This layer keeps the two 0.5 mm aluminium skins of a small robot car's deck apart, so that they act as one stiff plate. Measured from the rear edge (x) and the centre line (y), M3 screws pass at x 25, 40.5, 78 and 104, y ±22, and at x 117, y ±34. Caster screws of 2.2 mm pass at (99.2, 0) and (116.9, ±10.2), and 2.3 mm locating pegs enter at (106.0, ±10.7). The tyres' inner faces stand at y ±55.7, and the deck may be up to 140 mm long. A 50 N hand presses about midway between the wheel axle at x 21 and the caster at x 111. It is used in dry rooms; 5,000 are needed a year.

The core carries shear and holds the skins apart. Black polyethylene, 3 mm thick, does this at 130 × 95 × 3 mm × 0.92 g/cm³ = 34 g. The skins' middles then lie 3.5 mm apart. The hand's 25 N of shear spreads over 95 × 3.5 mm, which is 0.08 MPa, so a soft, light core is enough.

The layer is bought already laminated between its skins and cut with them by one router program, so every hole lines up and nothing is bonded in the shop. The 95 mm width leaves 8.2 mm to each tyre. The 130 mm length leaves 13 mm ahead of the foremost screws. M3 holes are 3.2 mm, and the caster's screw and peg holes are all 2.4 mm, so two drill sizes serve the whole plate. Polyethylene creeps under a tightened screw, so the M3 joints need spring washers.

CAD program (OpenSCAD, mm):

```openscad
// Deck core.

$fn = 96;

DECK_L = 130;
DECK_W = 95;
DECK_T = 4;
SKIN_T = 0.5;  // cut in one set-up from aluminium composite panel, which is sold hot-laminated; each layer stands as a piece
CORE_T = DECK_T - 2 * SKIN_T;
M3_CLEAR = 3.2;
ROW_Y = 22;  // the two rows of clamp holes
SPARE_PAIRS = [[78, ROW_Y], [104, ROW_Y], [117, 34]];  // x, y of the holes for boards and sensors
AXLE_X = 21;
CASTER_X = 111;
MOUNT_X = 20.5;
MOUNT_PITCH = 17.5;
FOOT_PITCH = 15.5;
CLAMP_X = AXLE_X + MOUNT_X - MOUNT_PITCH / 2;
BASE_CIRCLE = 23.6;
BASE_TURN = 60;
CASTER_CLEAR = 2.4;
DOWEL_TURN = 115;

function polar(radius, degrees) = [radius * cos(degrees), radius * sin(degrees)];

CLAMP_HOLES = [for (s = [-1, 1], i = [-1, 1]) [CLAMP_X + i * FOOT_PITCH / 2, s * ROW_Y]];
SPARE_HOLES = [for (p = SPARE_PAIRS, s = [-1, 1]) [p[0], s * p[1]]];
BASE_SPOTS = [for (turn = [BASE_TURN : 120 : 359]) polar(BASE_CIRCLE / 2, turn)];
DOWEL_SPOTS = [for (s = [1, -1]) polar(BASE_CIRCLE / 2, s * DOWEL_TURN)];
CASTER_HOLES = [for (p = BASE_SPOTS) [CASTER_X, 0] + p];
DOWEL_HOLES = [for (p = DOWEL_SPOTS) [CASTER_X, 0] + p];

module holes(diameter, spots) {
    for (spot = spots)
        translate(spot)
            circle(d = diameter);
}

linear_extrude(height = CORE_T)
    difference() {
        translate([0, -DECK_W / 2])
            square([DECK_L, DECK_W]);
        holes(M3_CLEAR, concat(CLAMP_HOLES, SPARE_HOLES));
        holes(CASTER_CLEAR, concat(CASTER_HOLES, DOWEL_HOLES));
    }
```
